- Serving tray on a delivery robot, three to each: 4,500 a year.
- Carries 10 kg of dishes: a 300 mm plate, or two 200 mm bowls side by side. They must not slide off when it brakes.
- Datum: top of the two steel arms, z = 0, and the tray's middle; y runs rearward.
- Arms: flanges from x = ±61 to ±93, from the column back to y = 130, with M3 threads at x = ±75, y = ±110.
- The column's rear face is at y = -192.
- The tray should stay within the robot's 520 mm width.
- A 2 mm silicone mat with low ribs lies in it and should hide the screws.
- Hot plates, spills, daily wiping; people brush past the edges.

People walk past this edge all day, so the outline is an oval of shallow arcs with 130 mm corners, 480 x 380 mm. That leaves 2 mm to the column and a flat of about 455 x 355 mm for the dishes.

I mould it in PC-ABS, which takes heat and knocks better than ABS. The dish is 5 mm deep inside an 11 mm rim, so it holds the mat and a small spill. At both ends the rim rises 12.5 mm into a guard about 150 mm long; the long sides stay low for hands.

The ends overhang the arms by some 147 mm. A 3 mm skin alone would sag there, so a grid of ribs 10 mm deep runs under the dish, four each way. Some lie on the screw lines, where the arms bear. Under the dish all the ribs taper from 1.8 to 1.4 mm for the mould.

Four cups take the screws down to the arms, and their mouths lie under the mat.

The tray as drawn is round only in outline: the edges that people brush past are still sharp, and so are the roots of ribs and cups. Before the mould is cut, the edges of rim, guards and foot must get a 1 mm radius, and the roots of ribs and cups 0.5 mm, so that no crack starts there.

The model, in build123d:

```python
"""Tray. Here z = 0 is the top of the rim along the low sides; the top of the arms lies at z = -18."""

import math
from build123d import *

WALL = 3
DRAFT = 1
LEAN = math.tan(math.radians(DRAFT))
TRAY_W, TRAY_D, TRAY_H = 480, 380, 18
TRAY_END_R, TRAY_SIDE_R, TRAY_CORNER_R = 470, 840, 130
TRAY_RIM, TRAY_DISH, GUARD_H, GUARD_L = 11, 5, 13, 150
TRAY_DRAFT, DISH_SLOPE = 2, 15
TRAY_SCREW_Y = (-110, 110)
POST_X = 75
DOWN = (0, 0, -1)
SIDES = (-1, 1)
UNDER = (Align.CENTER, Align.CENTER, Align.MAX)


def facing(point, way):
    """The place at a point whose z looks that way."""
    return Location(Plane(point, x_dir=(0, 1, 0) if way[0] else (1, 0, 0), z_dir=way))


def outline(plane, corners):
    """A polygon; a third number rounds that corner."""
    with BuildSketch(plane) as sketch:
        Polygon(*[c[:2] for c in corners], align=None)
        for u, v, radius in (c for c in corners if len(c) == 3):
            fillet(sketch.vertices().sort_by_distance((u, v, 0))[0], radius)
    return sketch.sketch


def peg(diameter, length, mode=Mode.ADD):
    """A drafted boss or pocket with that diameter at its tip, on z = 0, and its root below."""
    Cone(diameter / 2 + length * LEAN, diameter / 2, length, align=UNDER, mode=mode)


def cup_bosses(places, bore, depth, root, mode=Mode.ADD):
    with Locations(*places):
        peg(bore + 2 * WALL - 1, depth - 1, mode)
    if root:
        fillet(edges(Select.NEW), root)


def cup_bores(places, bore, depth, hole):
    with Locations(*places):
        with Locations((0, 0, -WALL)):
            peg(bore, depth + 4, Mode.SUBTRACT)
        Cylinder(hole / 2, WALL, align=UNDER, mode=Mode.SUBTRACT)


def cups(places, bore, depth, hole, root=0):
    """Sunk screw seats: each place is the face that is screwed down, and the cup opens toward its -z. root: the radius with which it runs into the wall."""
    cup_bosses(places, bore, depth, root)
    cup_bores(places, bore, depth, hole)


TRAY_SCREWS = [(s * POST_X, y) for s in SIDES for y in TRAY_SCREW_Y]


def oval(inset, z):
    """The tray's outline: four shallow arcs with large corners."""
    end, side = TRAY_END_R - inset, TRAY_SIDE_R - inset
    with BuildSketch(Plane.XY.offset(z)) as sketch:
        with Locations(Location((TRAY_W / 2 - TRAY_END_R, 0), 180)):
            Circle(end)
        for place, radius in (((TRAY_END_R - TRAY_W / 2, 0), end), ((0, TRAY_D / 2 - TRAY_SIDE_R), side), ((0, TRAY_SIDE_R - TRAY_D / 2), side)):
            with Locations(place):
                Circle(radius, mode=Mode.INTERSECT)
        fillet(sketch.vertices(), TRAY_CORNER_R - inset)
    return sketch.sketch


def oval_block(inset, z, height, taper):
    """It narrows from the oval at z, upward or downward."""
    with BuildPart() as block:
        extrude(oval(inset, z), height)
        draft(block.faces().filter_by(GeomType.CYLINDER), Plane.XY.offset(z), math.copysign(taper, height))
    return block.part


with BuildPart() as tray:
    add(oval_block(0, -TRAY_H, TRAY_H + GUARD_H, TRAY_DRAFT))
    extrude(outline(Plane.YZ, [(-220, 0), (-GUARD_L / 2 - 5, 0, 4), (-GUARD_L / 2 + 3, GUARD_H - 0.5, 7), (GUARD_L / 2 - 3, GUARD_H - 0.5, 7),
                               (GUARD_L / 2 + 5, 0, 4), (220, 0), (220, 30), (-220, 30)]), 260, both=True, mode=Mode.SUBTRACT)
    add(oval_block(4.6, GUARD_H, -GUARD_H, TRAY_DRAFT), mode=Mode.SUBTRACT)
    add(oval_block(WALL, -TRAY_H, TRAY_H - WALL, TRAY_DRAFT), mode=Mode.SUBTRACT)
    add(oval_block(TRAY_RIM - 2.4, -WALL, -TRAY_DISH, DISH_SLOPE))
    with BuildPart(mode=Mode.PRIVATE) as ribs:
        for y in (*TRAY_SCREW_Y, -37, 37):
            extrude(outline(Plane.YZ, [(y - 1, -WALL), (y - 0.7, -TRAY_H), (y + 0.7, -TRAY_H), (y + 1, -WALL)]), 250, both=True)
        for x in (-160, -POST_X, POST_X, 160):
            extrude(outline(Plane.XZ, [(x - 1, -WALL), (x - 0.7, -TRAY_H), (x + 0.7, -TRAY_H), (x + 1, -WALL)]), 250, both=True)
        extrude(oval(WALL / 2, -TRAY_H), TRAY_H, mode=Mode.INTERSECT)
    add(ribs.part)
    add(oval_block(TRAY_RIM, 0, -TRAY_DISH, DISH_SLOPE), mode=Mode.SUBTRACT)
    cups([facing((*p, -TRAY_H), DOWN) for p in TRAY_SCREWS], 8.5, TRAY_H - TRAY_DISH, 3.4)

result = tray.part
```
